Job: second reduction of a small servo, 200,000 a year, turning freely on a fixed 1.2 mm steel pin. z = 0 is the face on which it rests.
- Input: 10-tooth pinion, module 0.3, 20 degrees, shift +0.35, centre 7.7 mm, teeth free from z -0.83 to 1.22; reduction 4.1:1.
- Output: 28-tooth wheel, module 0.4, shift +0.4, centre 7.7 mm on the same side, z 1.37 to 4.02; reduction 28:9. Its hub, 3.2 mm across, reaches down to z 1.25.
- Underneath: a fixed support with its top at z -0.03, within 3.1 mm of the axis. The input pinion's hub tops out at z -0.83.
- Above: a fixed socket round the pin at z 4.62; keep 0.15 mm of end float.
- Wheels that overlap must pass 0.45 mm apart, more than their end float and rock together.
- 0.04 N m at stall; greased; dry dust.

The driven wheel starts at z 1.37, so this gear's own wheel has to end by z 0.92. The driven wheel's hub then passes 0.33 mm over the tooth tips, still more than the 0.15 mm of end float and 0.04 mm of rock. Sitting wholly above the support, it would be only 0.8 mm thick. I let the rim hang down round the support instead, to z -0.38. The teeth get a 1.3 mm face and still pass 0.45 mm over the hub below.

The hanging rim leaves a recess 9.6 mm across, well clear of the support. Its floor is also the place for the gates, where their marks touch nothing. A 2.6 mm hub carries the thrust.

The ratios give 41 teeth at module 0.3, 12.7 mm across, and 9 teeth at module 0.4. The input force is about 40 / 6.2 = 6.5 N, but the 9 teeth push with 40 / 1.87 = 21 N. They are about 0.77 mm thick at the root and loaded over 2.65 mm; with a lever of 0.7 mm the stress is 6 x 21 x 0.7 / (2.65 x 0.77²) = 56 MPa. Moulded acetal yields at about 65 MPa, so it bears a stall, with little to spare. It also runs on the steel pin without a bush. The height of 4.47 mm leaves the end float.

The model, in CadQuery:

```python
"""Second gear."""

import math
import cadquery as cq

BRIDGE_Z = 18.05
STAGES = (
    (0.3, 8, 41, -0.3, 0.9),
    (0.3, 10, 41, -0.35, 1.3),
    (0.4, 9, 28, 0.4, 2.65),
    (0.5, 10, 23, 0.53, 4.3),
)
PRESSURE_ANGLE, PINION_SHIFTS = 20, (0.3, 0.35, 0.35, 0.35)
MESH_WAYS = (0, 180, 0, 0)  # the direction from each pinion to its wheel
PINION_FLANKS, WHEEL_FLANK = (1.7, 1.65, 1.7, 1.75), 1.85  # a full-round root starts so many modules under the tip
FAR_PIN_D = 1.2
BORE_PLAY = 0.03
PIN_CHAMFER = 0.1
THRUST = 0.12
GREASE = 0.03
WHEEL_GAP = 0.45
UNDERSIDES = (
    (3.0, 7.0, 0.3, 5.0),
    (2.6, 9.6, 0.5, 8.2),
    (3.2, 8.2, 0.3, 5.7),
)
GEAR_2_RIM = UNDERSIDES[1][2]  # the rim hangs down round the support, whose top is at BRIDGE_Z
GEAR_2_Z = BRIDGE_Z + GREASE
GEAR_3_Z = GEAR_2_Z - GEAR_2_RIM + STAGES[1][4] + WHEEL_GAP
WHEEL_Z = GEAR_3_Z + THRUST + STAGES[2][4] + WHEEL_GAP
GEAR_2_HEIGHT = WHEEL_Z - GEAR_2_Z


def polar(r, angle):
    return r * math.cos(math.radians(angle)), r * math.sin(math.radians(angle))


def tip_radius(module, teeth, shift):
    return module * (teeth / 2 + 1 + shift)


def gear_plan(module, teeth, shift, flank, turn):
    """Involute teeth with full-round roots; the first tooth points along x, turned by turn."""
    pressure = math.radians(PRESSURE_ANGLE)
    base = module * teeth / 2 * math.cos(pressure)
    tip = tip_radius(module, teeth, shift)
    foot = tip - flank * module
    start = max(base, foot)
    pitch = 360 / teeth

    def half_tooth(r):
        roll = math.acos(min(base / r, 1))
        return math.degrees((math.pi / 2 + 2 * shift * math.tan(pressure)) / teeth + math.tan(pressure) - pressure - math.tan(roll) + roll)

    radii = [start + (tip - start) * f for f in (0, 0.1, 0.3, 0.6, 1)]
    lean = math.acos(base / start)
    # the root arc leaves the flank tangentially; root is the radius to its lowest point
    half_gap = math.radians(pitch / 2 - half_tooth(start))
    root = foot * (math.cos(half_gap) - math.sin(half_gap) * math.tan((math.pi / 2 - half_gap - lean) / 2))

    plan = cq.Workplane("XY").moveTo(*polar(foot, turn - half_tooth(start)))
    for k in range(teeth):
        a = turn + k * pitch
        if start > foot:
            plan = plan.lineTo(*polar(start, a - half_tooth(start)))
        plan = (
            plan.spline([polar(r, a - half_tooth(r)) for r in radii[1:]], includeCurrent=True)
            .threePointArc(polar(tip, a), polar(tip, a + half_tooth(tip)))
            .spline([polar(r, a + half_tooth(r)) for r in radii[-2::-1]], includeCurrent=True)
        )
        if start > foot:
            plan = plan.lineTo(*polar(foot, a + half_tooth(start)))
        plan = plan.threePointArc(polar(root, a + pitch / 2), polar(foot, a + pitch - half_tooth(start)))
    return plan.close()


def pinion_plan(stage):
    module, teeth = STAGES[stage][:2]
    return gear_plan(module, teeth, PINION_SHIFTS[stage], PINION_FLANKS[stage], MESH_WAYS[stage])


def wheel_plan(stage):
    """A gap faces the pinion's tooth."""
    module, _, teeth, shift, _ = STAGES[stage]
    return gear_plan(module, teeth, shift, WHEEL_FLANK, MESH_WAYS[stage] + 180 + 180 / teeth)


def compound_gear(stage, height, pin_d, hang=0):
    """The wheel of one stage under the pinion of the next. Its thrust hub stands on z = 0, in a recess that keeps the gates clear"""
    face, underside, bore = STAGES[stage][4], THRUST - hang, (pin_d + BORE_PLAY) / 2
    hub_d, recess_d, recess, _ = UNDERSIDES[stage]
    wheel = wheel_plan(stage).extrude(face).translate((0, 0, underside))
    pinion = pinion_plan(stage + 1).extrude(height - underside - face).translate((0, 0, underside + face))
    return (
        wheel
        .cut(cq.Workplane("XY", origin=(0, 0, underside)).circle(recess_d / 2).extrude(recess))
        .union(cq.Workplane("XY").circle(hub_d / 2).extrude(underside + recess))
        .union(pinion)
        .cut(cq.Workplane("XY").circle(bore).extrude(height))
        .cut(cq.Workplane(obj=cq.Solid.makeCone(bore + PIN_CHAMFER, bore, PIN_CHAMFER)))
    )


result = compound_gear(1, GEAR_2_HEIGHT, FAR_PIN_D, GEAR_2_RIM)
```
